Backbone of a closed spray boom. Distances in mm from the machine's middle, outward.

- Hub: sits on top from 59 to 90, with four M5 screws 33 to each side, at 66 and 84.
- Lance pivot: a housing hangs below at 420, with a 32 mm spigot and three M3 screws on a 40 mm circle.
- Motor plate, which also holds the lance's upper bearing: on four posts, 30 to each side, at 352 and 438. The housing holds the lower one.
- End cap: closes the end from 453. Its tongue reaches back to 449 between the lips, and is bonded on top.
- Cover: slides over from above, 93 wide inside, and needs 1 mm a side for its foam. It is screwed on from the sides.
- Load at 460: 210 N up or down, if the lift meets an obstacle, or a 200 N push backwards.
- Any drip inside must get out, but no spray in.
- 100 a year.

Bending at the hub's outer screws is 210 × 0.376 = 79 N m. A flat 3 mm strip, 91 mm wide, would see 577 MPa and fold. With both edges turned up to 24 mm the section modulus rises from 137 to about 920 mm³, and the stress falls to 86 MPa before holes. 5052 folds well and stands that.

The channel is 394 mm long, laser-cut and folded. Its lips also give the cover something to screw to: six M3 threads on each side, 76 mm apart.

The pivot's 32 mm hole is finished in a jig together with the four post holes, which brings the lance's two bearings nearly into line. The motor plate's 4.5 mm holes let it shift 0.25 mm each way on its M4 screws, so these are tightened only when the lance's spindle has centred the plate. The posts are pressed in, so nothing has to be held from below. A 12 mm hole at 200 takes a one-way drain. The sheet is clear anodised.

The part in CadQuery (millimetres):

```python
"""Boom floor."""

import cadquery as cq

VALVE_HOLE = 12
SKIN = 1.5  # the cover's sheet
SHAFT_END = 90
HUB_HALF = 40
BOOM_FROM = 54
BOOM_TO = 460
BOOM_W = 96
BOOM_H = 66
BOOM_FLOOR_T, BOOM_LIP = 3, 24
BOOM_GAP = 1
BOOM_LAND = 5
BOOM_END_T = 2
BOOM_SCREWS_Y, BOOM_VALVE_Y = range(66, 447, 76), 200
BOOM_LOW = -BOOM_H / 2
BOOM_FLOOR = BOOM_LOW + BOOM_FLOOR_T
SWING_Y = 420
SWING_PCD = 40
SWING_PILOT = 32
CLEAR = {3: 3.4, 4: 4.5, 5: 5.5, 6: 6.6, 8: 9}
STANDOFF_HOLE = 7.1


def both(half, middle=0):
    return (middle + half, middle - half)


def grid(xs, ys):
    return [(x, y) for x in xs for y in ys]


HUB_SCREWS = grid(both(HUB_HALF - 7), (BOOM_FROM + BOOM_LAND + 7, SHAFT_END - 6))
BOOM_SCREWS = [(y, BOOM_LOW + 16) for y in BOOM_SCREWS_Y]
STANDOFF_SCREWS = grid(both(30), (SWING_Y + 18, SWING_Y - 68))

BOOM_END = BOOM_TO - BOOM_END_T
FLOOR_Y, FLOOR_INSET = (BOOM_FROM + BOOM_LAND, BOOM_END - BOOM_LAND), SKIN + BOOM_GAP

half = BOOM_W / 2 - FLOOR_INSET
inner = half - BOOM_FLOOR_T
top = BOOM_LOW + BOOM_LIP

# The bent sheet: a channel, open at the top
floor = (
    cq.Workplane("XZ", origin=(0, FLOOR_Y[1], 0))
    .polyline([
        (-half, top), (-half, BOOM_LOW), (half, BOOM_LOW), (half, top),
        (inner, top), (inner, BOOM_FLOOR), (-inner, BOOM_FLOOR), (-inner, top),
    ])
    .close()
    .extrude(FLOOR_Y[1] - FLOOR_Y[0])
)
floor = floor.edges("|Y and >>Z[1]").fillet(BOOM_FLOOR_T)
floor = floor.edges("|Y and <Z").fillet(2 * BOOM_FLOOR_T)

# Holes in the floor
inside = cq.Workplane("XY", origin=(0, 0, BOOM_FLOOR))
pivot = cq.Workplane("XY", origin=(0, SWING_Y, BOOM_FLOOR))
floor = (
    floor
    .copyWorkplane(pivot).pushPoints([(0, 0)]).hole(SWING_PILOT)
    .copyWorkplane(pivot).polarArray(SWING_PCD / 2, 90, 360, 3).hole(CLEAR[3])
    .copyWorkplane(inside).pushPoints(HUB_SCREWS).hole(CLEAR[5])
    .copyWorkplane(inside).pushPoints(STANDOFF_SCREWS).hole(STANDOFF_HOLE)
    .copyWorkplane(inside).pushPoints([(0, BOOM_VALVE_Y)]).hole(VALVE_HOLE)
)

# Threads through both lips
threads = cq.Workplane("YZ").pushPoints(BOOM_SCREWS).circle(3 / 2).extrude(BOOM_W / 2, both=True)

result = floor.cut(threads)
```
